A satellite receiver with compass rides on a hollow pedestal above a small quadcopter's nose. You design the tray that holds it. The compass must keep its heading within 2°.

Datum: the axis of the 2 mm screw that holds tray and pedestal to the nose, at the pedestal's top face; y to the tail, z up.

The pedestal leans back. At its top its inside runs from y = −2.4 to 10.7 and x = ±5.3. The nose, which takes the screw, is at z = −16.7, and the pedestal's foot can turn on it by 0.84°. The pedestal's thin walls shouldn't carry the screw's force.

The module is a 25 mm square board centred at y = 0.1, with its underside at z = 6.3, held by double-sided tape. Parts hang 2.4 mm below it within x = ±8. Its lead has a plug that needs an opening of 8.4 × 3.6 mm, centred at y = 4.9.

A 1.4 mm lid lies flush in the top at z = 10.9, with a 2 mm screw at y = −17.5. The tray must not block radio. Folded aerials pass below z = −7 at about x = ±10. Build rate: 12,000 a year.

Radio rules out metal, so the tray is moulded in PC-ABS: 30.8 mm wide, 10.9 mm deep, with a floor of 1.6 mm.

The screw's force goes down a sleeve that is part of the tray. It's 4.4 mm thick at the floor and reaches 16.7 mm down through the pedestal to the nose. The screw clamps the sleeve, and the pedestal is only held between.

For the heading, two low ribs under the floor lie inside the pedestal's side walls with 0.08 mm of play. They are 10.7 mm long, so the tray can turn on the pedestal by 0.08 / 5.35, or 0.86°. With the pedestal's own 0.84° on the nose that makes 1.7°, within the 2° allowed.

Inside, two ribs at x = 9.6 to 10.8 carry the board outside the parts that hang from it. The board has 1.1 mm of room at each side and only 0.3° left to turn, so it's pushed flat against a 0.3 mm strip held along the tray's back wall as it's taped down, which also keeps it centred at y = 0.1. The strip is then pulled out. The plug's opening lies just behind the screw. A step round the rim takes the lid, and the lid's screw boss is joined to the front wall. Floor corners have 0.8 mm radii and the ribs' roots 0.4 mm.

The model, in CadQuery:

```python
"""Pod tray, in the quadcopter's coordinates: the brief's datum is at (0, -45.7, 89.5)."""

from math import radians, sin, tan
import cadquery as cq

WALL = 1.6
DRAFT = 1.0
COVE_R, ROOT_R = WALL / 2, WALL / 4  # inside corners between walls, and at the roots of ribs
PILOT, CLEAR = 1.6, 2.3  # holes for 2 mm thread-forming screws
PAD_Z = 72.8
POD_Z = 89.5
POD_TOP = 100.4
LID_T = 1.4
PEDESTAL_X, PEDESTAL_Y, PEDESTAL_LEAN, PEDESTAL_WALL, PEDESTAL_SCREW_Y = 6.9, (-58.3, -42), 8.6, 1.3, -45.7
PEDESTAL_DRAFT = 0.9
GUIDE_W, GUIDE_H, GUIDE_PLAY = 1, 1.2, 0.08  # ribs in both ends of the pedestal keep the compass's heading
POD_X, POD_Y, POD_SHOULDER, LID_SCREW_Y, PATCH_Y, POD_LEAD = 15.4, (-67, -31), -61, -63.2, -45.6, (2.6, -40.8)
GPS_Z = 95.8
PLUG_WAY = (8.4, 3.6)


def outline(corners, z):
    """A closed wire at height z from its corners: (x, y, radius)."""
    spots = [cq.Vector(x, y) for x, y, _ in corners]
    path = cq.Workplane("XY", origin=(0, 0, z))
    for k, (_, _, radius) in enumerate(corners):
        here = spots[k]
        back = (spots[k - 1] - here).normalized()
        on = (spots[(k + 1) % len(spots)] - here).normalized()
        half = back.getAngle(on) / 2
        run = radius / tan(half)
        start = here + back * run
        path = path.lineTo(start.x, start.y) if k else path.moveTo(start.x, start.y)
        if radius:
            middle = here + (back + on).normalized() * (radius * (1 / sin(half) - 1))
            end = here + on * run
            path = path.threePointArc((middle.x, middle.y), (end.x, end.y))
    return path.close()


def inset(corners, by):
    """The same corners, counterclockwise and convex, with every side moved inward."""
    spots, out = [cq.Vector(x, y) for x, y, _ in corners], []
    for k, (x, y, radius) in enumerate(corners):
        a = (spots[k] - spots[k - 1]).normalized()
        b = (spots[(k + 1) % len(spots)] - spots[k]).normalized()
        shift = by / (1 + a.dot(b))
        out.append((x - (a.y + b.y) * shift, y + (a.x + b.x) * shift, radius and max(radius - by, 0.3)))
    return out


def oblong(x0, x1, y0, y1, radius=0):
    return [(x0, y0, radius), (x1, y0, radius), (x1, y1, radius), (x0, y1, radius)]


def block(corners, start, end, draft=DRAFT):
    """An extrusion of true size at start that narrows toward end by its draft."""
    if not draft:
        return outline(corners, start).extrude(end - start)
    tip = inset(corners, abs(end - start) * tan(radians(draft)))
    return cq.Workplane(obj=cq.Solid.makeLoft([outline(corners, start).val(), outline(tip, end).val()], True))


def post(y, d, start, end, draft=DRAFT):
    """A round boss or pin of true size at start, down to end."""
    height = start - end
    tip = d / 2 - height * tan(radians(draft))
    return cq.Workplane(obj=cq.Solid.makeCone(d / 2, tip, height, cq.Vector(0, y, start), cq.Vector(0, 0, -1)))


def plug_way(y):
    wide, deep = PLUG_WAY
    return oblong(-wide / 2, wide / 2, y - deep / 2, y + deep / 2, 0.8)


def pedestal_guides(z, way, y0, y1):
    """Two ribs that lie against the pedestal's side walls at its foot or its head."""
    x = PEDESTAL_X - PEDESTAL_WALL - (z - PAD_Z) * tan(radians(PEDESTAL_DRAFT)) - GUIDE_PLAY
    return block(oblong(x - GUIDE_W, x, y0, y1), z, z + way * GUIDE_H, 3).mirror("YZ", union=True)


def pod_plan():
    front, back = POD_Y
    crown = front - 1.9
    return [(POD_X, back, 1.6), (-POD_X, back, 1.6), (-POD_X, POD_SHOULDER, 3), (0, crown, 15), (POD_X, POD_SHOULDER, 3)]


floor, ledge = POD_Z + WALL, POD_TOP - LID_T
y0, y1 = (y + PEDESTAL_LEAN for y in PEDESTAL_Y)

room = block([(x, y, max(r, WALL)) for x, y, r in inset(pod_plan(), WALL + 0.1)], ledge, floor)
room = room.faces("<Z").edges().fillet(COVE_R)

tray = (
    block(pod_plan(), POD_TOP, POD_Z)
    .cut(block(inset(pod_plan(), 1), POD_TOP, ledge, 0))
    .cut(room)
)

# ribs under the module
ribs = block(oblong(9.6, 10.8, PATCH_Y - 11.3, PATCH_Y + 11.3, 0.5), GPS_Z, floor - 0.5, -0.6).mirror("YZ", union=True)
rib_roots = cq.selectors.BoxSelector(
    (-11.2, PATCH_Y - 11.6, floor - 0.1), (11.2, PATCH_Y + 11.6, floor + 0.1), boundingbox=True
)
tray = tray.union(ribs).edges(rib_roots).fillet(ROOT_R)

tray = (
    tray.union(post(LID_SCREW_Y, 4.4, ledge - 1, floor - 0.5, -DRAFT))
    .union(block(oblong(-WALL, WALL, POD_Y[0] + 1, LID_SCREW_Y), ledge - 1, floor - 0.5, -DRAFT))  # joins the boss to the wall
    .union(pedestal_guides(POD_Z, -1, y0 + 2.5, y1 - 3.1))
    .union(post(PEDESTAL_SCREW_Y, 4.4, POD_Z, PAD_Z, 0.55))  # a sleeve down to the nose takes the screw's force
    .cut(cq.Workplane("XY", origin=(0, LID_SCREW_Y, ledge)).circle(PILOT / 2).extrude(-6.6))
    .cut(post(PEDESTAL_SCREW_Y, CLEAR + 0.2, floor, PAD_Z, 0.55))
    .cut(block(plug_way(POD_LEAD[1]), POD_Z, floor, 0))
)

result = tray
```
